Where two links of a robot arm turn against each other, a plastic sliding ring runs on the neighbour's greased face. Something must press it there and close the seam behind it. The room is a neck 113.4 mm in diameter, between a 116 mm shoulder and the back of the sliding ring, 4 mm away. The part turns with the neck, so it does not rub at the joint's 180°/s. To reach the screws under the seam, a technician pushes it back over the 116 mm barrel and later returns it. Grease, dust and wet wiping are to be expected. The yearly quantity is 9,000.

The part has to be spring and seal at once, and to stretch over the barrel, so it is a rubber ring. NBR stands up to the grease. Compression moulding makes it in one piece with no joint to leak.

It is 4.6 mm wide for a 4 mm space. The 0.6 mm of squeeze, 13%, pushes the sliding ring on to its face and closes both sides of the seam. The bore is 112.4 mm, 1 mm under the neck, so the ring grips and turns with it. Going over the 116 mm barrel stretches it by only 3%.

The outside is 116.4 mm as moulded, with rounded edges and a groove 0.3 mm deep round the middle that leaves two beads.

CAD program (CadQuery, mm):

```python
"""Large flat ring, at its free width. z runs along the joint's axis from the joint's centre: the neck's shoulder is at z = -60, the back of the sliding ring at z = -64."""

import cadquery as cq

SHOULDER_STEP = 136


class Large:
    r, port, step = 58, 67, SHOULDER_STEP  # barrel, end of the side port, distance to the next joint's centre
    seam = 60  # edge of the seam rings
    spanner_gap = 4


NECK_DEPTH = 1.3
SLIDE_LAP = 1
RING_GROOVE = 0.4
RING_STRETCH = 0.5
RING_SQUEEZE = 0.6

j = Large
j.out = j.step - j.port  # to the end of the neighbour's port
j.end = j.spanner_gap - j.out  # the housing's open end


def rubber_band(j, low, high):
    """Two beads with a groove between them."""
    bore, outer, middle = j.r - NECK_DEPTH - RING_STRETCH, j.r + 0.2, (low + high) / 2
    groove = [(outer, middle - 0.6), (outer - RING_GROOVE, middle), (outer, middle + 0.6)]
    return (
        cq.Workplane("XZ")
        .polyline([(bore, low), (outer, low), *groove, (outer, high), (bore, high)])
        .close()
        .revolve(360, (0, 0, 0), (0, 1, 0))
        # bottom of the groove
        .edges("%CIRCLE")
        .edges(cq.selectors.RadiusNthSelector(1))
        .fillet(0.5)
        # outer edges of the two end faces
        .faces("%PLANE")
        .edges(cq.selectors.RadiusNthSelector(1))
        .fillet(0.5)
    )


result = rubber_band(j, j.end + SLIDE_LAP - RING_SQUEEZE, -j.seam)
```
